The last gear of a small rover's drive also closes its differential's cage, a 30 mm drum with a recess 20.05 across and 1.7 deep in its mouth and four 2.2 mm tapping screws on a 25.2 mm circle. Measured from the cage's mouth, a 12 mm shim behind a bevel gear bears on this part 1.5 inside; a half axle of 5.97 mm passes through the middle and turns slightly against it in bends; and a pinion with 17 teeth of module 0.6 and 20 degrees, 11 wide, drives it outside the cage at 22.2 mm centres. It sees 0.77 N m at stall and up to 270 rpm in a closed case, and one a year is made.

Centres of 22.2 mm at module 0.6 leave 57 teeth for this gear. At stall they carry 0.77 / 0.0171 = 45 N. A face of 8 mm keeps bending to about 45 / (8 × 0.6 × 0.42) = 22 MPa, which acetal carries.

Making the gear the cage's lid saves a separate cover and takes the torque straight into the drum. A spigot, 20 mm across and 1.5 long, centres it in the recess, and its end face is the shim's seat. The four screws share 0.77 / 0.0126 = 61 N. Their 2.5 mm holes pass between the spigot and the teeth, with 2.5 mm left to the root circle.

The bore is 6.03 mm, so the half axle turns freely. The blank is turned, drilled, then hobbed on that bore, so teeth, spigot and axle share one axis.

The part in build123d (millimetres):

```python
"""Final gear."""

from math import acos, cos, degrees, pi, radians, sin, tan
from build123d import *

ADD = Mode.ADD
CUT = Mode.SUBTRACT
BASE = (Align.CENTER, Align.CENTER, Align.MIN)
PZ = (0, 0, 1)
NZ = (0, 0, -1)
SIDES = (-1, 1)  # the two flanks of a tooth
LEAD = 0.4  # lead-in chamfer
CLEAR = {2.2: 2.5, 2.5: 2.8, 2.9: 3.2, 3: 3.4, 4: 4.5, 5: 5.5}  # clearance holes
BACKLASH = 0.05  # off each tooth
GEARS = {
    "drive_pinion": (0.5, 17, 0, 5.5, 2.28, 0, 0),
    "first_pinion": (0.5, 17, 0, 6, 3.03, 6.58, 5),
    "second_pinion": (0.6, 17, 0, 11, 3.03, 6.58, 5),
    "gear_wheel": (0.5, 51, 0, 5, 6.5, 0, 0),
    "final_gear": (0.6, 57, 0, 8, 6.03, 20, 1.5),
}
GEAR_LEAD = 0.3  # chamfer at each mouth of a bore


def polar(at, length, angle):
    return at[0] + length * cos(radians(angle)), at[1] + length * sin(radians(angle))


CAGE_SCREW_R = 12.6


def rod(at, way, d, length, mode=ADD):
    with Locations(Plane(at, z_dir=way)):
        Cylinder(d / 2, length, align=BASE, mode=mode)


def bore(at, way, d, depth, lead=LEAD):
    """A hole with a lead-in at its mouth."""
    with BuildPart() as hole:
        turned([(0, 0), (d / 2 + lead, 0), (d / 2, lead), (d / 2, depth), (0, depth)])
    with Locations(Plane(at, z_dir=way)):
        add(hole.part, mode=CUT)


def outline(points):
    """A polygon; a third number rounds that corner."""
    with BuildSketch() as sketch:
        with BuildLine():
            Polyline([p[:2] for p in points], close=True)
        make_face()
        for x, y, radius in (p for p in points if len(p) > 2 and p[2]):
            fillet(sketch.vertices().sort_by_distance((x, y, 0))[0], radius)
    return sketch.sketch


def upright(sketch, z, mode=ADD):
    """Extrudes a plan between two heights."""
    extrude(Pos(0, 0, z[0]) * sketch, z[1] - z[0], dir=PZ, mode=mode)


def turned(points, mode=ADD):
    """Revolves a half section, drawn as (r, z), about z."""
    revolve(Plane.XZ * outline(points), Axis.Z, mode=mode)


def tooth_flanks(module, teeth, shift, backlash):
    """The root, and three points up the involute, of each flank of a 20 degree tooth on +x."""
    pressure, pitch = radians(20), module * teeth / 2
    base, tip = pitch * cos(pressure), pitch + module * (1 + shift)
    root, involute = tip - 2.25 * module, lambda a: tan(a) - a
    thick = module * (pi / 2 + 2 * shift * tan(pressure)) - backlash
    half = lambda r: degrees(thick / (2 * pitch) + involute(pressure) - involute(acos(min(base / r, 1))))
    low = max(base, root)
    return [[polar((0, 0), r, side * half(r)) for r in (root, low, (low + tip) / 2, tip)] for side in SIDES]


def tooth_edges(flanks):
    with BuildLine() as tooth:
        for root, *arc in flanks:
            ThreePointArc(arc)
            if root != arc[0]:
                Line(root, arc[0])
        Line(flanks[0][-1], flanks[1][-1])
    return tooth.edges()


def gear_outline(name):
    module, teeth, shift = GEARS[name][:3]
    flanks = tooth_flanks(module, teeth, shift, BACKLASH)
    gap = Edge.make_line(flanks[1][0], Vector(flanks[0][0]).rotate(Axis.Z, 360 / teeth))
    return Face(Wire([edge.rotate(Axis.Z, k * 360 / teeth) for k in range(teeth) for edge in (*tooth_edges(flanks), gap)]))


def gear(name):
    """The teeth stand on z = 0, and a hub lies below."""
    width, hole, hub, hub_length = GEARS[name][3:]
    upright(gear_outline(name), (0, width))
    if hub:
        turned([(0, 0), (hub / 2, 0), (hub / 2, 0.3 - hub_length), (hub / 2 - 0.3, -hub_length), (0, -hub_length)])
    for z, way in ((-hub_length, PZ), (width, NZ)):
        bore((0, 0, z), way, hole, width + hub_length, GEAR_LEAD)


CAGE_SCREWS = [polar((0, 0), CAGE_SCREW_R, angle) for angle in range(45, 360, 90)]

with BuildPart() as wheel:  # it is the lid of the differential's cage
    gear("final_gear")
    with Locations(CAGE_SCREWS):
        rod((0, 0, 0), PZ, CLEAR[2.2], GEARS["final_gear"][3], CUT)

result = wheel.part
```
